- Guides and stops a sprung safety pin in a motor starter. When the cabinet's door opens, the pin slides 8 mm forward and its head blocks a flat bolt, which keeps the starter from being switched on.
- Datum: the pin's axis, and the doors' face for depths.
- Pin: neck 5 mm, head 8 mm in diameter and 6 mm long. Forward, the head must stop with its front face at 23 mm.
- The bolt, 3 mm thick, slides upward past the pin at 26 to 29 mm. Its keyhole lets the neck pass but not the head.
- A steel strap lies overhead, underside 11 mm above the axis. Its front lip, 12 to 14 mm deep, also steadies the neck, loosely.
- Load: 200 N on the switch handle's 33.5 mm arm, through a pinion of 12 mm pitch radius, pushes the bolt up against the head with 560 N.
- Indoors, with no upkeep. 1,200 a year.

The head must stop at one depth and then take a side load of 560 N close by. A small steel block does both: 20 x 20 mm, sawn from 8 mm flat bar, drilled and counterbored.

- The block ends at 25.5 mm, 0.5 mm in front of the bolt, so the head is backed up right beside the place where it is pushed.
- The counterbore is 8.5 mm wide and 2.5 mm deep, and its floor, at 23 mm, is the stop. The head then fills the bolt's full thickness, 26 to 29 mm. Once the head rests on the counterbore's wall, it bears with at least 560 / (8 x 2.5) = 28 MPa.
- The 5.3 mm bore ahead of it guides the neck over 5.5 mm.
- The top face meets the strap's underside and is welded there at both sides. The bolt pushes upward, so the load presses the block against the strap instead of tearing it off.

It is zinc plated together with the strap.

CAD program (build123d, mm):

```python
"""Pin guide. About the door pin, under the strap. The floor of its counterbore stops the pin's head in the bolt's keyhole."""

from build123d import *

PLATE_T = 2  # doors, walls, shelves and mounting plates
PIN_HOLE = 5.3
UNIT_HEAD = 14  # from the seam above the starter's door down to the strap's top
BREAKER = dict(w=76, h=130, d=70, pole=25, holes=90, pad=28, seat=70)  # 125 A frame
BREAKER_Y = 102
HOUSING_FLOOR = 3
BOLT_T = 3
BOLT_Y = BREAKER_Y - BREAKER["d"] - HOUSING_FLOOR - BOLT_T / 2
DOOR_PIN_DROP = 27
DOOR_PIN_TRAVEL = 8
DOOR_PIN_D = 8
DOOR_PIN_HEAD = (31, 37)
PIN_GUIDE_W, PIN_GUIDE_T, PIN_GUIDE_BACK = 20, 8, BOLT_Y - BOLT_T / 2 - 0.5
CUT = Mode.SUBTRACT


def block(xs, ys, zs, mode=Mode.ADD):
    """A box between the limits."""
    with Locations((sum(xs) / 2, sum(ys) / 2, sum(zs) / 2)):
        Box(abs(xs[1] - xs[0]), abs(ys[1] - ys[0]), abs(zs[1] - zs[0]), mode=mode)


def rod(d, z0, z1, at=((0, 0),), mode=Mode.ADD):
    """Cylinders along z."""
    with Locations(*[(x, y, (z0 + z1) / 2) for x, y in at]):
        Cylinder(d / 2, abs(z1 - z0), mode=mode)


top = DOOR_PIN_DROP - UNIT_HEAD - PLATE_T
with BuildPart() as guide:
    block((-PIN_GUIDE_W / 2, PIN_GUIDE_W / 2), (top - PIN_GUIDE_W, top), (PIN_GUIDE_BACK - PIN_GUIDE_T, PIN_GUIDE_BACK))
    rod(PIN_HOLE, 0, PIN_GUIDE_BACK, mode=CUT)
    rod(DOOR_PIN_D + 0.5, DOOR_PIN_HEAD[0] - DOOR_PIN_TRAVEL, PIN_GUIDE_BACK, mode=CUT)

result = guide.part
```
